We need a support for the battery of an indoor robot. The pack is 165 mm long (fore and aft), 198 mm wide and 78 mm high, and weighs 4.5 kg. It slides out backward for service, so nothing may stand up in its way. Separate straps hold it.

Measure from the centre of the chassis plate's top face. The pack's underside must lie 42 mm up. The plate has M5 threads at 50 mm fore and aft by 92 mm left and right. At 50 mm forward on the centre line, a suspension screw with a 16 mm head rises through the plate, up to 36 mm at full travel. Square posts, 20 mm thick, stand at 75 mm fore and aft by 112 mm to each side.

Sill shocks double the pack's weight to about 90 N. The place is dry and indoors. 2,000 a year.

The pack has to bridge the suspension screw, so the tray is a hat section: a flat top on two legs with outward feet. I cut it from 2 mm S235 sheet, bend it four times and powder coat it.

The top's underside is 40 mm above the plate, which clears the screw's 36 mm. The top is 160 mm square and has no rim, so the pack slides straight off it. The pack overhangs the top by 19 mm at each side and 2.5 mm at each end.

The legs stand 160 mm apart over their outsides. The feet reach out to 100 mm from the middle, 2 mm short of the posts, and carry the 5.5 mm holes at 92 mm, where a driver reaches the screws before the pack is in.

For strength, 90 N spread over the 158 mm span gives 1.8 N m on a section of 160 × 2² / 6 = 107 mm³, or 17 MPa.

The model, in CadQuery:

```python
"""Battery tray. X points forward, Y left and Z up from the floor; the chassis plate's top face lies at z = 68."""

import cadquery as cq

SIDES = (1, -1)  # left, right
CLEAR = {3: 3.4, 4: 4.5, 5: 5.5, 6: 6.6, 8: 9}  # clearance hole for each metric screw
WALL = 3  # moulded lugs that lie under the chassis plate
DRUM_Z = 60
CHASSIS_Z = DRUM_Z + WALL
CHASSIS_T = 5  # one diameter of thread for its M5 screws
CHASSIS_TOP = CHASSIS_Z + CHASSIS_T
BATTERY_Z = 110
TRAY_T = 2
TRAY_HALF = 80
TRAY_SCREWS = [(a * 50, b * 92) for a in SIDES for b in SIDES]

edge, inner = TRAY_HALF + 20, TRAY_HALF - TRAY_T
foot, top = CHASSIS_TOP + TRAY_T, BATTERY_Z - TRAY_T
section = [
    (-edge, CHASSIS_TOP),
    (-inner, CHASSIS_TOP),
    (-inner, top),
    (inner, top),
    (inner, CHASSIS_TOP),
    (edge, CHASSIS_TOP),
    (edge, foot),
    (TRAY_HALF, foot),
    (TRAY_HALF, BATTERY_Z),
    (-TRAY_HALF, BATTERY_Z),
    (-TRAY_HALF, foot),
    (-edge, foot),
]
tray = cq.Workplane("YZ").polyline(section).close().extrude(TRAY_HALF, both=True)

# the inside radius of each bend is one thickness
tray = (
    tray.edges("|X")
    .edges("not(<Z or >Z)")
    .filter(lambda e: abs(e.Center().y) < edge - 1)
    .fillet(TRAY_T)
)
tray = (
    tray.edges("|X")
    .edges("<Z or >Z")
    .filter(lambda e: abs(e.Center().y) < edge - 1)
    .fillet(2 * TRAY_T)
)

screws = cq.Workplane("XY").pushPoints(TRAY_SCREWS).circle(CLEAR[5] / 2).extrude(CHASSIS_TOP + TRAY_T)
result = tray.cut(screws)
```
